A bright aluminium robot wrist carries a small dark plate on each of its two narrow sides, as a visible marker.

- Each narrow side is a flat face 93 mm wide. A flange rises 10 mm above it along its rear edge.
- One M4 thread, 8 mm deep, lies on the centre line, 10 mm in front of the flange.
- When the wrist folds, the tool's flange sweeps close over the face from 28 mm in front of the rear flange onwards. Nothing may stand there.
- Spatter and occasional wiping; no load.
- 300 a year.

The swept zone leaves a strip 28 mm deep, with the thread 10 mm from its rear. A plate 14 mm deep and 34 mm wide, centred on the thread, runs from 3 to 17 mm and stays well out of the tool's way.

One screw could let the plate turn. The flange prevents that: with 3 mm between them, a corner touches after about 15°, so the plate cannot turn far out of line.

It is cut by laser from 2 mm 5052 sheet, which leaves 6 mm of an M4 x 8 screw in the thread. The 4.5 mm hole and the 5 mm corner radii come from the same cut, so there is no tool to pay for. The round corners do not catch a cloth. Dark paint sets it off from the bright wrist, and the aluminium does not rust where spatter marks the paint.

The model, in build123d:

```python
"""Fork plate."""

import math
from build123d import *

CLEARANCE = {3: 3.4, 4: 4.5, 5: 5.5, 6: 6.6, 8: 9, 10: 11, 12: 13.5, 16: 17.5, 20: 22}


def polar(radius, angle, x=0, y=0):
    return x + radius * math.cos(math.radians(angle)), y + radius * math.sin(math.radians(angle))


def four(a, b, x=0, y=0):
    return [(x + a, y - b), (x + a, y + b), (x - a, y + b), (x - a, y - b)]


def oblong(width, height, radius, x=0, y=0):
    return [(u, v, radius) for u, v in four(width / 2 - radius, height / 2 - radius, x, y)]


PLATE = 2
TAB_SHAPE = oblong(14, 34, 5)


def outline(shape):
    """The face inside a belt that is laid round circles."""
    if len(shape) == 1:
        x, y, r = shape[0]
        return Face(Wire.make_circle(r, Plane((x, y, 0))))
    spans, edges = [], []
    for (x0, y0, r0), (x1, y1, r1) in zip(shape, shape[1:] + shape[:1]):
        lean = max(-1, min(1, round((r0 - r1) / math.hypot(x1 - x0, y1 - y0), 13)))
        normal = math.degrees(math.atan2(y1 - y0, x1 - x0) - math.acos(lean))
        spans.append((normal, polar(r0, normal, x0, y0), polar(r1, normal, x1, y1)))
    for (x, y, r), (arrive, _, start), (leave, end, onward) in zip(shape, spans[-1:] + spans[:-1], spans):
        if r and math.dist(start, end) > 1e-4:
            turn = (leave - arrive) % 360 if r > 0 else -((arrive - leave) % 360)
            edges.append(Edge.make_three_point_arc(start, polar(r, arrive + turn / 2, x, y), end))
        if math.dist(end, onward) > 1e-4:
            edges.append(Edge.make_line(end, onward))
    return Face(Wire(edges))


shape = TAB_SHAPE
thickness = PLATE
points = [(0, 0)]
d = CLEARANCE[4]
openings = ()

with BuildPart() as plate:
    with BuildSketch():
        add(outline(shape))
        for opening in openings:
            add(outline(opening), mode=Mode.SUBTRACT)
        if points:
            with Locations(*points):
                Circle(d / 2, mode=Mode.SUBTRACT)
    extrude(amount=thickness)

result = plate.part
```
